In a vacuum window robot this part closes two gear drives and a suction chamber, and holds fan and boards. Datum: body centre, joint face Z 0; mm.

- Base below: screw bosses at (±51.5, ±24), (±113, 9), (±113, 40); 2.5 pegs at (±110.6, 24.5).
- Drives round X ±75: wheel radius 21.5, up to Z 4; worm radius 5.5 at Y 24.5, in bearings 9 across at X ±(58 to 62) and ±(89 to 93); spur gear radius 15.6 on the worm's shaft, X ±(99.2 to 104.2), and in mesh with it a pinion of radius 5.7 on the motor's; motor radius 13.85 at Y 44.6, X ±(47.5 to 94.5), to be cooled. The base takes their thrust.
- Central impeller: 73 across, underside Z 2.8; its collar, radius 12 to 13.2, reaches Z 0.3.
- Fan plate at Z 15, screws at (±23.3, ±40.3).
- Foam ring below, 91.8 × 35.8 inside, to be held against 2.8 kPa.
- Boards at Z 10: screws at (50, 2.5), (62, −44.5), (103, −24), (−50, 14.5), (−59, −25), (−88, −22); a button presses with 40 N at (−82.5, 0).
- Pressure tube at (43, −6).

The base takes the thrust, so this is a lid: a 2 mm ABS plate, moulded, with humps over the gears. Its half-seats leave the worm bearings 0.4 mm of extra room lengthwise, so that it can't argue with the base about their place. The outer side of each motor stays uncovered, for the air.

A round well of 39 mm radius surrounds the impeller and carries the fan plate at Z 15. Air that has passed the fan wants to slip back into the inlet. The collar therefore runs in a groove with 0.4 mm on either side and 0.7 mm below: two narrow gaps in its way.

One peg has a round hole and the other a slot, so shrinkage can't jam them. A rib 1.3 mm deep stands inside the foam ring and holds it against the suction.

Posts carry the boards at Z 10. One more, 3 mm thick, stands under the button, on the 1.8 mm roof over a gear; that roof is to be tested with the 40 N. A 3 mm nipple takes the pressure tube.

The model, in build123d:

```python
"""Inner cover. The joint face, Z 0 in the brief, lies at Z 35 here (AXIS_Z)."""

import functools
import math
from build123d import *

PAD_X = 75
DRAFT, SHUT_OFF = 0.6, 3.5  # degrees on walls, and where steel shuts on steel
BODY_R = 70
WALL, RIB = 2, 1.2
BASE_Z = 16
BUTTON_X = -82.5
BOSS_D = 6
PILOT_D = 2.3
PILOT_BITE = 4
CLEAR_D = 3.2
COVER_SCREWS = [(sx * x, y) for sx in (1, -1) for x, y in ((51.5, 24), (51.5, -24), (113, 40), (113, 9))]
PEG_X, PEG_D = 35.6, 2.5  # in line with each worm
AXIS_Z = 35  # worm and motor lie in the joint between base and inner cover
SPUR_MODULE = 0.6
PINION_TEETH = 17
SPUR_TEETH = 50
WORM_MODULE = 1
WHEEL_TEETH = 40
WORM_PITCH_D = 9
WORM_D = WORM_PITCH_D + 2 * WORM_MODULE
WHEEL_PITCH_R = WORM_MODULE * WHEEL_TEETH / 2
WHEEL_OUTSIDE_R = WHEEL_PITCH_R + 1.5 * WORM_MODULE
WORM_Y = WHEEL_PITCH_R + WORM_PITCH_D / 2
MOTOR_Y = WORM_Y + SPUR_MODULE * (PINION_TEETH + SPUR_TEETH) / 2
SMALL_BEARING = (4, 9, 4)
INNER_BEARING_X, OUTER_BEARING_X, SHOULDER_T, WORM_END_PLAY = -17, 14, 1.3, 0.3
COVER_PLAY = 0.4  # along the worm: only the base's shoulders set it
SPUR_X = 24.2
PINION_X = 23.4
MOTOR_D = 27.7
MOTOR_X = 19.5
CRADLE_R = MOTOR_D / 2 + 0.1
POCKET_WALL, POCKET_R, POCKET_BACK_X, POCKET_END_X = 1.8, WHEEL_OUTSIDE_R + 0.8, -14.3, 31.3
POCKET_NEAR_Y, POCKET_SIDE_Y = 8, MOTOR_Y + CRADLE_R + 0.2
CROSS_X = OUTER_BEARING_X + SMALL_BEARING[2] + SHOULDER_T
SADDLE_T = 4
ROOF_Z = 40
BAY_Y = MOTOR_Y - 5
DUCT_L = 94
DUCT_W = 38
DUCT_CORNER = 6
GASKET_W = 4
COVER_TOP = AXIS_Z + WALL
FAN_WELL_R, PLATE_Z, LUG_R = 39, 50, 46.5
FAN_SCREWS = [(sx * LUG_R * math.cos(math.radians(60)), sy * LUG_R * math.sin(math.radians(60))) for sx in (1, -1) for sy in (1, -1)]
EYE_R = 12
COLLAR_GAP = 0.4
GROOVE_Z = 34.6
NIPPLE_AT, NIPPLE_TOP = (43, -6), 42
BOARD_Z = 45
MAIN_POSTS, POWER_POSTS = [(50, 2.5), (62, -44.5), (103, -24)], [(-50, 14.5), (-59, -25), (-88, -22)]


def lean(height, draft=DRAFT):
    return abs(height) * math.tan(math.radians(draft))


def post(d, root, tip, draft=DRAFT):
    """A round post or core pin along Z, d across at its tip and wider at its root."""
    return Solid.make_cone(d / 2 + lean(tip - root, draft), d / 2, abs(tip - root), Plane((0, 0, root), z_dir=(0, 0, tip - root)))


def pin(d, z0, z1):
    return Solid.make_cylinder(d / 2, z1 - z0, Plane.XY.offset(z0))


def pilot(mouth, floor, d=PILOT_D):
    """The cored hole for a thread-forming screw, d across where the thread bites."""
    return post(d + 2 * lean(PILOT_BITE) - 2 * lean(floor - mouth), mouth, floor)


def turned(*points):
    """The solid that a profile of (r, z) sweeps round Z."""
    with BuildPart() as part:
        with BuildSketch(Plane.XZ):
            Polygon(*points, align=None)
        revolve(axis=Axis.Z)
    return part.part


def drafted(sketch, root, tip, draft=DRAFT):
    """The sketch at the height root, drawn out to tip and narrowing on the way."""
    with BuildPart() as part:
        extrude(sketch.moved(Pos(0, 0, root)), abs(tip - root), dir=(0, 0, tip - root), taper=draft)
    return part.part


def rib(a, b, root, tip, t=RIB, draft=DRAFT):
    """A straight drafted rib from a to b, t thick at its tip."""
    a, b = Vector(a), Vector(b)
    with BuildSketch() as plan:
        with Locations((a + b) / 2):
            Rectangle((b - a).length, t + 2 * lean(tip - root, draft), rotation=math.degrees(math.atan2(b.Y - a.Y, b.X - a.X)))
    return drafted(plan.sketch, root, tip, draft)


def both_ends(shape):
    """A feature of the drive at X 75, drawn about its wheel's axis, at both ends of the body."""
    upper = shape.moved(Pos(PAD_X, 0, 0))
    return [upper, upper.mirror(Plane.YZ)]


def duct_outline(grow=0.0):
    with BuildSketch() as plan:
        RectangleRounded(DUCT_L + 2 * grow, DUCT_W + 2 * grow, DUCT_CORNER + grow)
    return plan.sketch


def pocket_outline():
    """The outside of a gear pocket."""
    t = POCKET_WALL + lean(AXIS_Z - BASE_Z)
    with BuildSketch() as plan:
        Circle(POCKET_R + t)
        Polygon((POCKET_BACK_X - t, POCKET_NEAR_Y - t), (POCKET_END_X + t, POCKET_NEAR_Y - t), (POCKET_END_X + t, MOTOR_Y + 7 + t), (PINION_X, POCKET_SIDE_Y + t),
                (POCKET_BACK_X - t, POCKET_SIDE_Y + t), align=None)
    return plan.sketch


def along_x(d, y, x0, x1):
    return Solid.make_cylinder(d / 2, x1 - x0, Plane((x0, y, AXIS_Z), z_dir=(1, 0, 0)))


def bearing_seats(play=0.0):
    """Seats of the worm's two bearings, whose shoulders stand back by play from those in the base."""
    _, d, width = SMALL_BEARING
    inner, outer = INNER_BEARING_X - WORM_END_PLAY / 2 - play, OUTER_BEARING_X + width + WORM_END_PLAY / 2 + play
    return [along_x(d, WORM_Y, inner, INNER_BEARING_X + width), along_x(d - 1.6, WORM_Y, inner - SHOULDER_T - 0.7, inner),
            along_x(d, WORM_Y, OUTER_BEARING_X, outer), along_x(d - 1.6, WORM_Y, outer, CROSS_X + 0.7)]


def motor_bay(x0, x1, root, tip):
    """The opening beside a drive motor, from x0 to x1."""
    return rib(((x0 + x1) / 2, BAY_Y), ((x0 + x1) / 2, BODY_R), root, tip, x1 - x0)


def hump(r, y, x0, x1, draft=DRAFT):
    """Half a barrel on the inner cover's joint face, with drafted ends."""
    with BuildPart() as part:
        with BuildSketch(Plane.XZ.offset(-y)):
            Polygon((x0, AXIS_Z), (x1, AXIS_Z), (x1 - lean(r + 1), AXIS_Z + r + 1), (x0 + lean(r + 1, draft), AXIS_Z + r + 1), align=None)
        extrude(amount=r + 1, both=True)
        add(along_x(2 * r, y, x0 - 1, x1 + 1), mode=Mode.INTERSECT)
    return part.part


SPUR_ROOM_R, WORM_ROOM_R, PINION_ROOM_R = SPUR_MODULE * (SPUR_TEETH / 2 + 1) + 0.8, WORM_D / 2 + 0.8, 8


@functools.cache
def cover_hollows():
    """The room for one drive under the inner cover"""
    saddle, back, mouth = CROSS_X - SADDLE_T, POCKET_BACK_X - SADDLE_T - 1.5, MOTOR_Y + CRADLE_R - 2
    with BuildPart() as part:
        add(post(2 * POCKET_R, AXIS_Z - 1, ROOF_Z))
        add(hump(WORM_ROOM_R, WORM_Y, POCKET_BACK_X, saddle))
        add(rib((POCKET_BACK_X, WORM_Y + WORM_ROOM_R), (saddle, WORM_Y + WORM_ROOM_R), AXIS_Z, COVER_TOP + 2, 6))
        add(bearing_seats(COVER_PLAY))
        add(hump(SMALL_BEARING[1] / 2 - 0.7, WORM_Y, INNER_BEARING_X - 3, INNER_BEARING_X, SHUT_OFF))
        add(hump(CRADLE_R, MOTOR_Y, back, PINION_X + 0.2, SHUT_OFF))
        add(rib((back, mouth), (MOTOR_X, mouth), AXIS_Z, AXIS_Z + 4, 3.7, SHUT_OFF))  # the cradle's mouth leans
        add(hump(5.5, WORM_Y, CROSS_X, SPUR_X))
        add(rib((CROSS_X, WORM_Y + 6), (SPUR_X, WORM_Y + 6), AXIS_Z, COVER_TOP + 1, 4))
        add(hump(SPUR_ROOM_R, WORM_Y, SPUR_X - 1, POCKET_END_X))
        add(hump(PINION_ROOM_R, MOTOR_Y, SPUR_X - 1, POCKET_END_X))
    return part.part


t, outer_r = POCKET_WALL, FAN_WELL_R + POCKET_WALL
with BuildPart() as housing:
    add(post(2 * (POCKET_R + t), AXIS_Z, ROOF_Z + t))
    add(hump(WORM_ROOM_R + t, WORM_Y, POCKET_BACK_X - SADDLE_T, SPUR_X - 1))
    add(hump(CRADLE_R + t, MOTOR_Y, POCKET_BACK_X - SADDLE_T, PINION_X + t - 0.2))
    add(hump(SPUR_ROOM_R + t, WORM_Y, SPUR_X - 1 - t, POCKET_END_X + t))
    add(hump(PINION_ROOM_R + t, MOTOR_Y, SPUR_X - 1 - t, POCKET_END_X + t))
with BuildPart() as part:
    with BuildSketch(Plane.XY.offset(AXIS_Z)):
        Circle(outer_r + 0.5)
        RectangleRounded(2 * (PAD_X + POCKET_BACK_X), 2 * COVER_SCREWS[0][1] + BOSS_D + 0.8, 2)
        add(both_ends(pocket_outline()))
        for x, y in COVER_SCREWS[2:4]:
            with GridLocations(2 * x - 6, 0, 2, 1), Locations((0, y)):
                SlotCenterToCenter(6, BOSS_D + 1)
        for x, y in FAN_SCREWS:
            with Locations((x * 0.9, y * 0.9)):
                SlotCenterToCenter(0.2 * LUG_R, BOSS_D + 1, rotation=math.degrees(math.atan2(y, x)))
        with GridLocations(2 * (PAD_X + PEG_X - 1), 0, 2, 1), Locations((0, WORM_Y)):
            SlotCenterToCenter(2.5, BOSS_D + 0.6)
        with Locations(*MAIN_POSTS, *POWER_POSTS):
            Circle(BOSS_D / 2 + 1.5)
        Polygon((42, -20), (58.5, -47), (64, -48), (106, -27), (107, 7), (42, 7), align=None)  # wing under the main board
        Polygon((-55, -20), (-75, -10), (-92, -16), (-92, -24), (-84, -27.4), (-55, -27.4), align=None)  # and under the power board
    extrude(amount=WALL)
    add(both_ends(housing.part))
    # Fan well and its bosses, posts for the boards, nipple for the pressure tube
    add(turned((FAN_WELL_R - 0.15, COVER_TOP), (outer_r + 0.15, COVER_TOP), (outer_r, PLATE_Z), (FAN_WELL_R, PLATE_Z)))
    for x, y in FAN_SCREWS:
        add(post(BOSS_D, COVER_TOP, PLATE_Z).moved(Pos(x, y)))
        add(rib((x, y), (x * 0.85, y * 0.85), COVER_TOP, PLATE_Z - 1))
    with Locations(*MAIN_POSTS, *POWER_POSTS):
        add(post(BOSS_D, COVER_TOP, BOARD_Z))
    add(post(3, ROOF_Z, BOARD_Z).moved(Pos(BUTTON_X, 0)))  # rest under the switch
    with Locations(NIPPLE_AT):
        add(post(3, COVER_TOP, NIPPLE_TOP))
        add(pin(1.1, AXIS_Z, NIPPLE_TOP), mode=Mode.SUBTRACT)
    # Rib that holds the gasket against the vacuum
    gasket_in = POCKET_WALL / 2 - GASKET_W / 2 - 0.1
    with BuildSketch(Plane.XY.offset(AXIS_Z)):
        add(duct_outline(gasket_in))
        add(duct_outline(gasket_in - RIB), mode=Mode.SUBTRACT)
    extrude(amount=-1.3)
    add(both_ends(cover_hollows()), mode=Mode.SUBTRACT)
    add(both_ends(motor_bay(POCKET_BACK_X + 1.5, CROSS_X - SADDLE_T, PLATE_Z + WALL, AXIS_Z - 1)), mode=Mode.SUBTRACT)
    # Inlet, with a groove for the impeller's collar: two narrow gaps lie in the way of air that would flow back
    inside, outside = EYE_R - COLLAR_GAP, EYE_R + RIB + COLLAR_GAP
    add(post(2 * outside + 3, AXIS_Z, GROOVE_Z - 1.5))
    add([pin(2 * (inside - RIB), GROOVE_Z - 1.5, COVER_TOP), turned((inside, GROOVE_Z), (outside, GROOVE_Z), (outside, COVER_TOP), (inside, COVER_TOP))], mode=Mode.SUBTRACT)
    with BuildSketch(Plane.XY.offset(AXIS_Z)):
        with Locations(*COVER_SCREWS):
            Circle(CLEAR_D / 2 + 0.1)
        with Locations((PAD_X + PEG_X, WORM_Y)):
            Circle(PEG_D / 2 + 0.03)
        with Locations((-PAD_X - PEG_X, WORM_Y)):
            SlotOverall(PEG_D + 1.2, PEG_D + 0.06)
    extrude(amount=WALL, mode=Mode.SUBTRACT)
    for places, top in ((FAN_SCREWS, PLATE_Z), (MAIN_POSTS + POWER_POSTS, BOARD_Z)):
        with Locations(*places):
            add(pilot(top, AXIS_Z + 1.3), mode=Mode.SUBTRACT)

result = part.part
```
